- On top of a robot's deck, this part holds two sockets and passes a bundle of leads, so that the deck can be unplugged and lifted off.
- Datum: centre of a 53 × 20 mm opening in the deck, long side crosswise.
- The deck has M3 threads 33 mm left and right.
- Payload socket: body 13 × 13 mm, 18 mm to the right. Button socket: 7 × 13 mm, 3 mm to the right. Both snap in from below and grip up to 1.6 mm.
- Lead bushing: snaps into an 18 mm hole, 16 mm to the left.
- Plugs are pulled with up to 50 N.
- Handled by customers, indoors. 2,000 a year.

The sockets' barbs fix the thickness: at most 1.6 mm, so I take 1.5 mm sheet. Pulling a plug lifts the plate between its screws. The button socket is the worse place, as it lies nearer the middle. With 50 N there, 30 mm from the nearer screw, the moment is 50 × 36 / 66 × 30 = 820 N mm. Beside that hole 10.8 mm of width is left, a modulus of 4.05 mm³, so the stress is about 202 MPa. Stainless 304 yields at 205 MPa or more, so it bears that, but with almost nothing in hand. Since hands and plugs rub on it, it also helps that it needs no coat that could chip or fill the snap-in holes.

The outline is 76 × 24 mm with 3 mm corners. It covers the opening by 2 mm along its long sides and leaves 3 mm beside the bushing's hole. The socket holes have 0.2 mm of play. It stays flat: one laser cut, then tumbling to take off the burr.

The model, in CadQuery:

```python
"""Socket plate. Holds the payload's outlet and the buttons' socket, and passes the leads.

The origin is the robot's, on the floor: the brief's datum lies at HARNESS, on the deck's top at z = DECK_TOP.
+x points to the robot's left, +y to its rear.
"""

import cadquery as cq

SIDES = (1, -1)
DECK_TOP = 232
HARNESS = (-70, 112)
SOCKET_PLATE = (76, 24)
SOCKET_T = 1.5
SOCKET_SCREWS = [(HARNESS[0] + side * 33, HARNESS[1]) for side in SIDES]
PAYLOAD_SOCKET_X, PAYLOAD_SOCKET, BUTTON_SOCKET_X, BUTTON_SOCKET = -88, (13, 13), -73, (7, 13)  # four poles at 5.7 pitch, eight at 3
DECK_LEAD, DECK_LEAD_D = (-54, HARNESS[1]), 18
GROMMET_PLAY = 0.2


def level(z):
    return cq.Workplane("XY", origin=(0, 0, z))


plate = (
    level(DECK_TOP)
    .center(*HARNESS)
    .rect(*SOCKET_PLATE)
    .extrude(SOCKET_T)
    .edges("|Z")
    .fillet(3)
)
for x, (w, l) in ((PAYLOAD_SOCKET_X, PAYLOAD_SOCKET), (BUTTON_SOCKET_X, BUTTON_SOCKET)):
    plate = plate.cut(
        level(DECK_TOP)
        .center(x, HARNESS[1])
        .rect(w + GROMMET_PLAY, l + GROMMET_PLAY)
        .extrude(SOCKET_T)
    )
for points, d in (([DECK_LEAD], DECK_LEAD_D), (SOCKET_SCREWS, 3.4)):
    plate = plate.cut(level(DECK_TOP).pushPoints(points).circle(d / 2).extrude(SOCKET_T))

result = plate
```
